Two identical instruments, bolted side by side, fill one 2U position of a 19-inch rack. Each needs a rack bracket on its outer wall. Sizes are from the wall's outer face, the case's front and its mid-height.

- Case: 213 mm wide, 88 mm high. The pair with its brackets makes a rack face 482.6 mm wide, flush with the case fronts.
- Rack: M6 screws 19.6 mm out from the wall, 38.1 mm above and below the middle. Allow 2 mm of sideways error.
- Behind the rack face the opening is 450 mm wide, which leaves 12 mm beside each case.
- Wall: flat, with M4 threads 22 mm behind the front, 14 mm above and below the middle, for countersunk screws with 9 mm heads.
- Weight per bracket: 24.5 N, acting 127.5 mm behind the front.
- Plug force: 50 N forward, 19.7 mm below the middle.
- One version must fit a left or a right wall.
- 200 a year, for indoor use.

Three thicknesses are useful here, and bent sheet gives only one. An extruded 6063 angle has all three in its section. It is sawn to the 88 mm case height, then slotted, drilled and anodised.

The flange reaches 28.3 mm out, half of what 482.6 mm leaves beside two cases. It is 3 mm thick, with a root 6.5 mm thick over the first 11 mm. That root passes the rack opening with 1 mm to spare and cuts the flange's lever from 16.1 to 8.6 mm.

The lower slot is loaded most: 24.5 × 127.5 / 76.2 + 50 × (0.5 + 19.7 / 76.2) = 79 N. The leg along the wall bends hardest, over half its height less a countersink: 79 × 17.9 / (35 × 3.5² / 6) = 20 MPa, which is low for this alloy.

The slots are 10.3 × 6.6 mm, so an M6 screw can sit 2.1 mm to either side. The leg is 3.5 mm thick, leaving 1.15 mm of metal under the M4 countersinks. Everything is symmetrical about mid-height, so the ear turned end for end fits the other wall.

The model, in build123d:

```python
"""Rack ear."""

from build123d import *

HEIGHT = 88
RIB_Z = 14
M4_CLEAR = 4.5
M4_SINK = 9.2
EAR_WIDE, EAR_THICK, EAR_STEP, EAR_ROOT, EAR_LEG, EAR_LEG_THICK = 28.3, 3, 11, 6.5, 33, 3.5
RACK_PITCH, RACK_X, RACK_SLOT = 76.2, 19.6, (10.3, 6.6)
EAR_SCREW = 22  # behind the front; either wall takes the ear


def block(x0, y0, x1, y1, mode=Mode.ADD):
    """A rectangle from corner to corner, in the open sketch."""
    with Locations(((x0 + x1) / 2, (y0 + y1) / 2)):
        Rectangle(abs(x1 - x0), abs(y1 - y0), mode=mode)


def ear_section():
    with BuildSketch() as section:
        block(0, 0, -EAR_WIDE, -EAR_THICK)
        block(0, 0, -EAR_STEP, -EAR_ROOT)
        block(0, 0, -EAR_LEG_THICK, -EAR_LEG)
        fillet(section.vertices(), 0.5)
    return section.sketch


with BuildPart() as ear:
    extrude(ear_section(), HEIGHT / 2, both=True)
    with BuildSketch(Plane.XZ), Locations((-RACK_X, 0)), GridLocations(0, RACK_PITCH, 1, 2):
        SlotOverall(*RACK_SLOT)
    extrude(amount=EAR_ROOT, mode=Mode.SUBTRACT)
    with Locations(*[Location((-EAR_LEG_THICK, -EAR_SCREW, z), (0, -90, 0)) for z in (-RIB_Z, RIB_Z)]):
        CounterSinkHole(M4_CLEAR / 2, M4_SINK / 2, EAR_LEG_THICK, 90)

result = ear.part
```
